The larger gear of the first reduction in a slow therapy drive sits on a lay shaft, against the shoulder of that shaft's own pinion. Distances run along the shaft from this shoulder.
- Driving pinion: 18 teeth, module 1, 20°, face from 1 to 9 mm, 45 mm away from centre to centre.
- Reduction 4:1.
- Shaft seat: 16.03 mm in diameter, with a 5 x 5 x 8 mm key that stands 2 mm proud.
- Another wheel's flat face passes at -0.4 mm and overlaps this gear.
- A bush flange stands at 9.1 mm.
- Torque up to 7.5 N m in both directions, at under 2 rpm.
- 400 a year.

Four to one from 18 teeth means 72, and module 1 then gives the 45 mm centres. At 7.5 N m the teeth carry 7.5 / 0.036 = 208 N, about 60 MPa at the root over an 8 mm face. That is light work for 42CrMo4, so these teeth need no hardening.

The blank is turned and bored, the keyway broached and the teeth hobbed, 0.08 mm thin for backlash. A hub 25 mm across and 1 mm high meets the shoulder and holds the toothed disc 1.4 mm clear of the wheel that passes behind it. The other face ends at 9.0 mm, just short of the bush.

The 16 mm bore is pressed on the seat, so reversals do not work the key loose. If the press fit slipped, the key would bear 59 MPa.

CAD program (CadQuery, mm):

```python
"""Lay wheel. z runs along the shaft, with the pinion's shoulder at z = 15.4."""

import math
import cadquery as cq

FINE = 1
BACKLASH = 0.08
Z_LAY = 72
LAY_PINION = (4.6, 15.4)
LAY_WHEEL = (16.4, 24.4)
LAY_SEAT = 16
LAY_KEY = 5
LEAD_IN = 0.4


def sin(angle):
    return math.sin(math.radians(angle))


def cos(angle):
    return math.cos(math.radians(angle))


def polar(radius, angle):
    return (radius * cos(angle), radius * sin(angle))


def gear(module, teeth, z0, z1):
    """Involute teeth of 20 degrees, the first on +x."""
    pitch = module * teeth / 2
    base, tip, root = pitch * cos(20), pitch + module, pitch - 1.25 * module
    involute = lambda r: math.degrees(math.sqrt((r / base) ** 2 - 1) - math.acos(base / r))
    half = lambda r: math.degrees((math.pi * module / 2 - BACKLASH) / (2 * pitch)) + involute(pitch) - involute(r)
    flank = root + 0.4 * (tip - root)
    profile = cq.Workplane("XY", origin=(0, 0, z0)).moveTo(*polar(root, -half(root)))
    for k in range(teeth):
        mid = 360 * k / teeth
        if k > 0:
            profile = profile.lineTo(*polar(root, mid - half(root)))
        profile = (
            profile.threePointArc(polar(flank, mid - half(flank)), polar(tip, mid - half(tip)))
            .lineTo(*polar(tip, mid + half(tip)))
            .threePointArc(polar(flank, mid + half(flank)), polar(root, mid + half(root)))
        )
    return profile.close().extrude(z1 - z0)


LAY_KEYWAY = LAY_SEAT / 2 + 2.3

hub = (
    cq.Workplane("XY", origin=(0, 0, LAY_PINION[1]))
    .circle(12.5)
    .extrude(LAY_WHEEL[0] - LAY_PINION[1])
)
keyway = cq.Workplane("XY").box(LAY_KEYWAY, LAY_KEY, 100, centered=(False, True, True))

result = (
    gear(FINE, Z_LAY, *LAY_WHEEL)
    .union(hub)
    .faces("<Z")
    .workplane(origin=(0, 0, 0))
    .hole(LAY_SEAT)
    .edges("%CIRCLE")
    .filter(lambda e: abs(e.radius() - LAY_SEAT / 2) < 1e-6)
    .chamfer(LEAD_IN)
    .cut(keyway)
)
```
